A robot joint's motor is built outside the joint and slid in as a unit. This part holds it. Datum: the housing's wall; lengths run to the rear.

- Housing: a 66 H6 neck leads 6.5 mm forward from the wall to the grease-filled gear. Behind the wall there is room 80 mm across.
- The gear's input must run within about 0.02 mm of the neck's axis.
- Stator: 70 mm across, from 7.7 to 21.7, bonded in. Windings stand out 5 mm at each end, up to 66 mm across. Three 1.8 mm leads leave at 270°.
- Front rotor bearing: 37 × 7 mm, from −2.35 to 4.65, thrust 150 N forward. Ahead of it a 37 × 3 mm shaft seal.
- A plate clamps the part at 27.7. Its 3 mm dowel, at radius 36 and 90°, reaches 1.5 mm farther in.
- Motor heat leaves through the housing.
- 4,500 a year.

Neck, bearing and stator must share one axis, so the case is a cup turned from 6061, with its nose and bearing seat cut in one set-up.

The nose is 65.98 mm across and 6 mm long. It alone centres the case: the 75 mm barrel keeps 2.5 mm from the housing. A groove 0.8 mm deep and 1.3 mm wide round the nose takes an O-ring of 1 mm cord against the grease.

The bearing rests on a shoulder at the rear. In front, a groove 0.5 mm deep holds a retaining ring. The thrust presses on it with 150 N / (π × 37 × 0.5 mm²) = 2.6 MPa, so no glue has to hold the bearing.

The stator's bore leaves a 2.5 mm wall, and a ring-shaped recess gives the front windings 1 mm of air. The ring-shaped face behind the nose stands on the housing and passes the heat on. The rim has two notches: 9 mm wide for the leads, 3.03 mm for the dowel that takes the motor's torque.

The part in build123d (millimetres):

```python
"""Large motor case. z runs to the rear; the housing's wall, the brief's datum, is at z = 1.8."""

from dataclasses import dataclass
from build123d import *

UP = (Align.CENTER, Align.CENTER, Align.MIN)
LEAD_IN = 0.5  # chamfer on bores, pilots and spigots
PLAY = 0.02
SEAT_PLAY = 0.01
SPIGOT_GAP = 1
LIP = 6  # the housing's skirt before the output bearing
HUB_PILOT = 3
NIP = 0.15  # the motor's case and each ring of the output bearing stand so far proud of their seats, so that the screws clamp them
RELIEF, LIP_SEAL = 0.5, 3  # room behind the flexspline, and width of the two seals on the rotor shaft
O_GROOVE = (0.8, 1.3)
GEAR_WALL, NOSE_LAND = 6.5, 1.8  # the housing between circular spline and motor case, and the case's nose before its O-ring
SNAP_RING, SNAP_GROOVE = (0.65, 1.7, 5), (0.7, 0.5)  # before the front bearing: the ring's thickness, width and gap, its groove's width and depth
CASE_PIN, CASE_PIN_AT = (3, 6), 90  # the motor plate's dowel, which takes the stator's torque from a notch in the case
MAGNET_OVER, LID = 0.5, 1.1  # the magnets beyond the stack, and the motor plate over the rear bearing
WAVE = 0.6
PRELOAD_SHEET = 0.3
ARMATURE = 1.5
BRAKE_STROKE = 0.15
BRAKE_DISC = 1.5
DISC_PLAY = 0.05
BRAKE_COVER = 1
BOARD_POST = 21
READER = (9.5, 20, 2.4)
READER_GAP = 0.5
RING_TRACK = 1.2
LEAD_SLOT = 9
MOTOR_LEAD_AT = 270
PLATE_SCREWS_AT = (60, 180, 300)
CLOCK_SLOT = (3.03, 5)


@dataclass(frozen=True)
class Size:
    """One size of joint."""
    name: str
    r: float  # barrel
    end: float  # port axis to the output end
    top: float  # port axis to the cap's top
    seam: float
    cap_wall: float
    cap_edge: float
    cap_disc: float
    port: float  # joint axis to the port's shoulder
    port_r: float
    ring: float  # housing's end to the next shoulder
    ring_r: float
    ring_screw: float
    ring_count: int
    ring_at: float  # shoulder to the row of screws
    spigot_r: float
    spigot: float
    port_bore_r: float
    bore_r: float  # behind the motor
    roller: tuple  # crossed roller bearing: bore, outside, width, rollers' circle, roller
    seal: tuple  # output's shaft seal: bore, outside
    retainer_r: float
    retainer_count: int
    gear: tuple  # strain wave set: outside, width, pitch circle, length, boss, boss bore, boss height
    screw: float
    spline_r: float
    spline_count: int
    flex_r: float
    flex_count: int
    flex_screw: float
    flange_r: float
    flange_count: int
    wall_back: float
    bearing: tuple  # rotor bearing: bore, outside, width, inner ring's outside
    motor: tuple  # outside, stack, end winding, air gap's diameter, rotor bore, bare rim
    case_r: float  # the motor's case
    room_r: float  # the housing round it
    neck_r: float  # behind the circular spline: the wave generator passes it
    ribs: tuple
    shaft: tuple  # front end, bore
    clip: tuple  # circlip: thickness, groove, lug, width, hole
    input_seal: int  # its bore; its outside is the rotor bearing's
    brake: tuple  # outside, height, pilot, bolt circle, screw, screw's length
    tube: tuple  # cable tube: outside, bore
    tube_bearing: tuple  # as the rotor bearing
    power: tuple  # the harness in the tube: its plug, its two wires' diameter
    coil: tuple  # its twist loop: inner and outer radius, and the radius of its clip
    guard_r: float  # the board's hole
    post_r: float
    encoder_r: float
    board_r: float
    cap_screw_r: float
    run_r: float  # where the wires pass the board
    ratio: int
    torque: tuple  # rated and peak, N m

    @property
    def lip_r(self): return self.r - 2
    @property
    def step_r(self): return self.r - 3.5
    @property
    def socket(self): return self.spigot + SPIGOT_GAP
    @property
    def rim_z(self): return -self.end - self.ring
    @property
    def roller_z(self): return -self.end + LIP
    @property
    def hub_z(self): return self.roller_z + HUB_PILOT + NIP
    @property
    def cup_z(self): return self.roller_z + self.roller[2] + 2.5
    @property
    def spline_z(self): return self.cup_z + self.gear[3]
    @property
    def case_z(self): return self.spline_z + GEAR_WALL
    @property
    def snap_z(self): return self.spline_z + RELIEF + LIP_SEAL
    @property
    def bearing_z(self): return self.snap_z + SNAP_RING[0]
    @property
    def boss_z(self): return self.snap_z + SNAP_GROOVE[0] + self.bearing[2] + 1
    @property
    def stack_z(self): return self.wall_back + 1 + self.motor[2]
    @property
    def shelf_z(self): return self.stack_z + self.motor[1] + self.motor[2] + 1
    @property
    def rear_bearing_z(self): return self.stack_z + self.motor[1] + MAGNET_OVER + 1
    @property
    def plate_z(self): return self.rear_bearing_z + self.bearing[2] + PRELOAD_SHEET + WAVE + LID
    @property
    def disc_z(self): return self.plate_z + self.brake[1] - BRAKE_COVER - DISC_PLAY - BRAKE_DISC
    @property
    def armature_z(self): return self.disc_z - BRAKE_STROKE - ARMATURE
    @property
    def ring_z(self): return self.plate_z + self.brake[1] + 0.5
    @property
    def deck_z(self): return self.ring_z + RING_TRACK + READER_GAP
    @property
    def rings_top(self): return self.deck_z + 2 * READER[2] + READER_GAP + RING_TRACK
    @property
    def board_z(self): return self.plate_z + BOARD_POST
    @property
    def rim_run_r(self): return (self.board_r + self.bore_r) / 2
    @property
    def plug_r(self): return self.run_r - 7


LARGE = Size("Large", r=53, end=58, top=66, seam=45, cap_wall=2.5, cap_edge=8, cap_disc=32, port=54, port_r=51, ring=12, ring_r=51.5, ring_screw=4, ring_count=10, ring_at=5.1,
             spigot_r=47, spigot=9, port_bore_r=40, bore_r=50, roller=(60, 90, 13, 74.2, 4.9), seal=(70, 78), retainer_r=48.1, retainer_count=12,
             gear=(85, 10, 63.5, 31.8, 40, 20, 3.5), screw=4, spline_r=37.5, spline_count=16, flex_r=15, flex_count=8, flex_screw=6, flange_r=24, flange_count=10,
             wall_back=3.5, bearing=(25, 37, 7, 28.8), motor=(70, 14, 5, 51, 40, 2), case_r=37.5, room_r=40, neck_r=33, ribs=(*PLATE_SCREWS_AT, 120, 240), shaft=(20, 17), clip=(1.2, 19, 4, 2.6, 2),
             input_seal=28, brake=(60, 10.5, 33, 54, 2.5, 10), tube=(15.875, 13), tube_bearing=(15, 21, 4, 16.8), power=("Harness", 2.2), coil=(15, 34, 36.5), guard_r=7,
             post_r=45.5, encoder_r=20, board_r=45, cap_screw_r=39, run_r=45, ratio=120, torque=(85, 157))


def half_section(points, rounds=None):
    """A closed half section (r, z), to revolve about z; rounds gives the radius at some of its corners."""
    with BuildSketch(Plane.XZ) as half:
        with BuildLine():
            Polyline(*points, close=True)
        make_face()
        for corner, radius in (rounds or {}).items():
            fillet(half.vertices().sort_by_distance((*corner, 0))[0], radius)
    return half.sketch


def polar(r, angle, z=0):
    return Rot(0, 0, angle) * Pos(r, 0, z)


def lead_slot(j):
    """Where the motor's leads leave the stator: the floor of their notch, level with the stator's rear end, and a radius that this part does not use."""
    return j.stack_z + j.motor[1], j.bore_r - LEAD_SLOT / 2 - 0.3


def stator_rim(j):
    return j.motor[0] / 2 - j.motor[5] / 2


def motor_case_section(j):
    """A cup for stator and front bearing. Its nose is an H6/g5 fit in the housing's neck; it stands on the wall behind, with heat paste, and the motor plate clamps its rim."""
    nose, low, seat, stator = j.neck_r - SEAT_PLAY, j.spline_z + RELIEF, j.bearing[1] / 2, j.motor[0] / 2 + PLAY
    return [(seat, low + LEAD_IN), (seat + LEAD_IN, low), (nose - 0.3, low), (nose, low + LEAD_IN), (nose, j.case_z), (j.case_r - 0.3, j.case_z), (j.case_r, j.case_z + 0.3), (j.case_r, j.shelf_z),
            (stator + LEAD_IN, j.shelf_z), (stator, j.shelf_z - LEAD_IN), (stator, j.stack_z), (stator_rim(j), j.stack_z), (stator_rim(j), j.boss_z), (seat - 1.5, j.boss_z), (seat - 1.5, j.boss_z - 1), (seat, j.boss_z - 1)]


def case_grooves(j):
    """Inner and outer radius, from and to: for the O-ring, the retaining ring and the windings."""
    seat, land = j.bearing[1] / 2, j.spline_z + RELIEF + NOSE_LAND
    return [(j.neck_r - O_GROOVE[0], j.neck_r, land, land + O_GROOVE[1]), (seat, seat + SNAP_GROOVE[1], j.snap_z, j.snap_z + SNAP_GROOVE[0]), (seat + 3.5, stator_rim(j), j.wall_back, j.boss_z)]


def case_notches(j):
    """Angle, width and floor of the notches in the rim: for the motor's leads, and for the motor plate's dowel."""
    return [(MOTOR_LEAD_AT, LEAD_SLOT, lead_slot(j)[0]), (CASE_PIN_AT, CLOCK_SLOT[0], j.plate_z - CASE_PIN[1] - 0.5)]


j = LARGE

with BuildPart() as case:
    revolve(half_section(motor_case_section(j)), Axis.Z)
    for inner, outer, low, high in case_grooves(j):
        revolve(half_section([(inner, low), (outer, low), (outer, high), (inner, high)]), Axis.Z, mode=Mode.SUBTRACT)
    for angle, width, floor in case_notches(j):
        with Locations(polar(j.case_r, angle, floor)):
            Box(10, width, j.shelf_z - floor, align=UP, mode=Mode.SUBTRACT)

result = case.part
```
